A thermostat that opens at 104 °C must feel the wall of a diffusion pump between two turns of its cooling coil, and the same part must carry the small switch box round it. The shell is 820 mm outside. The coil's 12.7 mm tubes lie on it 47.5 mm apart and stand 12.8 mm off the wall. The thermostat mounts flat with two M3 screws 24 mm apart, level with the box's back, through a 35 × 22 mm window. The box is 60 mm wide and 96 mm high, and is held by two M4 screws 42 mm apart, one above the other. One per pump, 60 a year.

Heat must reach the thermostat from the wall, not from the cold tubes beside it. Brass conducts well, brazes to steel and taps cleanly. The block is milled from flat bar.

A round foot 28 mm across fits the 34.8 mm between tubes with 3.4 mm to spare on each side. Its end is flat. On the 410 mm radius the wall falls away by 14² / 820 = 0.24 mm at the foot's edge, which the braze fills.

The block is 25 mm high in all. Its 40 × 70 mm head is 11 mm thick, so its back is 14 mm from the wall and clears the tubes by about 1 mm.

The M4 holes go right through the head, outside the foot. The M3 holes sit over the foot and are blind, drilled 8 mm and tapped 6 mm.

The part in OpenSCAD (millimetres):

```openscad
// Sensing block. Its foot is brazed to the shell between two turns of the coil, so that the thermostat feels the wall there.
// z = 0 is the face that takes the box and the thermostat; the wall is at z = -25, and y points up the pump.

$fn = 96;

BLOCK = [40, 70, 11];
BLOCK_HOLES = 42;
BLOCK_FOOT_D = 28;
BLOCK_H = 25;
THERMOSTAT_HOLES = 24;
CORE = 2.5;
M3_TAP = 6;
M3_DRILL = 8;
eps = 0.01;

module hole(d, depth) {
    translate([0, 0, -depth])
        cylinder(d = d, h = depth + eps);
}

module block() {
    difference() {
        union() {
            translate([-BLOCK[0] / 2, -BLOCK[1] / 2, -BLOCK[2]])
                cube(BLOCK);
            translate([0, 0, -BLOCK_H])
                cylinder(d = BLOCK_FOOT_D, h = BLOCK_H);
        }
        for (y = [-1, 1] * BLOCK_HOLES / 2)
            translate([0, y, 0])
                hole(4, BLOCK[2] + eps);
        for (x = [-1, 1] * THERMOSTAT_HOLES / 2)
            translate([x, 0, 0]) {
                hole(3, M3_TAP);
                hole(CORE, M3_DRILL);
            }
    }
}

block();
```
